An action camera rides on the sloping nose of a small quadcopter; this is the plate it is strapped to. Positions: x from the middle, s up the slope from the lower screws.

- It rests on two metal bars, 5.5 mm wide, centred at x ±17.5, with M2 threads at s 0 and s 21.5.
- The bars begin at s −9. At s 26.6 they rise into stops.
- Propellers pass at x ±23.
- The camera weighs 130 g and presses with 9 N at full throttle. A strap up to 15 mm wide must pass under or through the plate, with a choice of positions.
- Gravel landings; 1,500 a year.

The plate is a small bridge with a 35 mm span. With all 9 N in the middle, the moment is 9 × 35 / 4 = 79 N·mm. I rout it from 1.5 mm carbon fibre and epoxy laminate. The weakest section runs through the middle slot, where 26.6 − 16 = 10.6 mm of width remains; that gives 79 / 4.0 = 20 MPa, which the sheet carries easily.

Three slots, 16 x 4.5 mm and 10.2 mm apart, let the strap go round the middle or out to either side. The plate is 40.5 mm wide, flush with the bars' outer faces and so inside the propellers' reach. It runs from s −4.2 to 25.4, which leaves 1.2 mm before the stops. Four 2.2 mm holes take the M2 screws. Between the bars both ends are cut back a little.

The part in FreeCAD (millimetres):

```python
"""Camera plate."""

import math

import FreeCAD as App
import Part
from FreeCAD import Vector

THIN_T = 1.5
BRACKET_T, BRACKET_X = 5.5, 17.5
INNER_X, OUTER_X = BRACKET_X - BRACKET_T / 2, BRACKET_X + BRACKET_T / 2  # the bars' inner and outer faces
M2_CLEAR = 2.2
CAMERA_SCREW_PITCH = 21.5
CAMERA_PLATE = [(10, -2, 2), (12.5, -4.2, 1), (OUTER_X, -4.2, 0.5), (OUTER_X, 25.4, 0.5), (INNER_X, 25.4, 1), (13, 24.6, 2)]
CAMERA_SLOT_X, CAMERA_SLOT_S, CAMERA_SLOT_L, CAMERA_SLOT_W = 10.2, 11, 16, 4.5
CAMERA_SCREWS = [(side * BRACKET_X, s) for s in (0, CAMERA_SCREW_PITCH) for side in (1, -1)]


def symmetric(half):
    """The whole outline from its right half."""
    return half + [(-x, y, r) for x, y, r in reversed(half) if x]


def outline(corners):
    """A face through the corners, each rounded by its radius."""
    points = [Vector(x, y, 0) for x, y, _ in corners]
    arcs = []
    for i, (_, _, radius) in enumerate(corners):
        corner = points[i]
        back = (points[i - 1] - corner).normalize()
        ahead = (points[(i + 1) % len(points)] - corner).normalize()
        half_angle = back.getAngle(ahead) / 2
        setback = radius / math.tan(half_angle)
        middle = (back + ahead).normalize() * (radius / math.sin(half_angle) - radius)
        arcs.append((corner + back * setback, corner + middle, corner + ahead * setback))
    edges = []
    for i, (start, middle, end) in enumerate(arcs):
        edges.append(Part.Arc(start, middle, end).toShape())
        edges.append(Part.LineSegment(end, arcs[(i + 1) % len(arcs)][0]).toShape())
    return Part.Face(Part.Wire(edges))


def slot(x, y, length, width):
    """A face for a slot along y, centred on (x, y)."""
    r = width / 2
    low, high = y - length / 2 + r, y + length / 2 - r
    return Part.Face(Part.Wire([
        Part.LineSegment(Vector(x + r, low, 0), Vector(x + r, high, 0)).toShape(),
        Part.Arc(Vector(x + r, high, 0), Vector(x, high + r, 0), Vector(x - r, high, 0)).toShape(),
        Part.LineSegment(Vector(x - r, high, 0), Vector(x - r, low, 0)).toShape(),
        Part.Arc(Vector(x - r, low, 0), Vector(x, low - r, 0), Vector(x + r, low, 0)).toShape(),
    ]))


plate = outline(symmetric(CAMERA_PLATE)).extrude(Vector(0, 0, THIN_T))
for x in (-CAMERA_SLOT_X, 0, CAMERA_SLOT_X):
    plate = plate.cut(slot(x, CAMERA_SLOT_S, CAMERA_SLOT_L, CAMERA_SLOT_W).extrude(Vector(0, 0, THIN_T)))
for x, y in CAMERA_SCREWS:
    plate = plate.cut(Part.makeCylinder(M2_CLEAR / 2, THIN_T + 2, Vector(x, y, -1)))

result = plate
Part.show(result)
```
